Focusing a small telescope means sliding this tube in and out by hand. It carries the eyepiece.

- It runs in a guide of 21.1 mm bore, followed by a felt ring. Guide and felt seat are 28 mm long together.
- It must slide 65 mm, from the eyecup touching the guide's outer end to a stop collar touching its inner end.
- The eyecup screws over the eye end with a 21 x 0.5 mm thread and covers 2.7 mm of the tube.
- The collar is soldered over the last 6 mm of the other end, in a 21.1 mm socket.
- An eyepiece cell, 18.8 mm in diameter, goes in from the eye end; its 20 mm flange rests on the tube's end face.
- The inside must not glint.

We need 1,000 a year, for indoor use.

Adding up along the tube gives its length: 2.7 under the eyecup, 65 of slide, 28 in the guide and 6 in the collar, or 101.7 mm.

Drawn brass tube, C260, comes smooth and round in 21 x 1 mm. Apart from the thread at its end, it needs no work on the surface that slides, and it takes solder. It runs with 0.1 mm of play in the guide. The 19 mm bore lets the eyepiece cell in with 0.2 mm to spare, and the end face gives the cell's flange a ledge 0.5 mm wide.

The ends are faced, and the eye end is threaded for 5 mm. A pitch of 0.5 mm keeps the thread shallow enough for the 1 mm wall. The bore is painted black once the collar is soldered on, as the heat would spoil the paint.

The part in CadQuery (millimetres):

```python
"""Draw tube."""

import math
import cadquery as cq

EDGE = 0.3  # broken edges
BARREL_X = -85.5
SLEEVE_FLANGE = 3
GUIDE_L = 25
DRAW_D, DRAW_IN = 21, 7
DRAW_BORE = 19
DRAW_OUT = 58
COLLAR_L = 6
CUP_L = 8
CUP_FLOOR = 1
EYE_LENS = (20, 25, 1.6)
GLASS_INDEX = 1.517
EYEPIECE_BORE = 16.1
EYEPIECE_FLANGE = 0.8


def sag(radius, d):
    """Height of a spherical face over a circle of diameter d."""
    return radius - math.sqrt(radius ** 2 - d ** 2 / 4)


def lens_height(lens, over):
    """Thickness of a plano-convex lens on the circle of that diameter."""
    d, focal, edge = lens
    return edge + sag(focal * (GLASS_INDEX - 1), d) - sag(focal * (GLASS_INDEX - 1), over)


CUP_X = BARREL_X - SLEEVE_FLANGE - DRAW_IN - CUP_L
EYEPIECE_X = CUP_X + CUP_FLOOR + lens_height(EYE_LENS, EYEPIECE_BORE)
DRAW_X = EYEPIECE_X + EYEPIECE_FLANGE
COLLAR_X = BARREL_X + GUIDE_L + DRAW_OUT
DRAW_L = COLLAR_X + COLLAR_L - DRAW_X

result = (
    cq.Workplane("XY")
    .circle(DRAW_D / 2)
    .extrude(DRAW_L)
    .faces("<Z")
    .edges()
    .chamfer(EDGE)
    .faces(">Z")
    .workplane()
    .hole(DRAW_BORE)
)
```
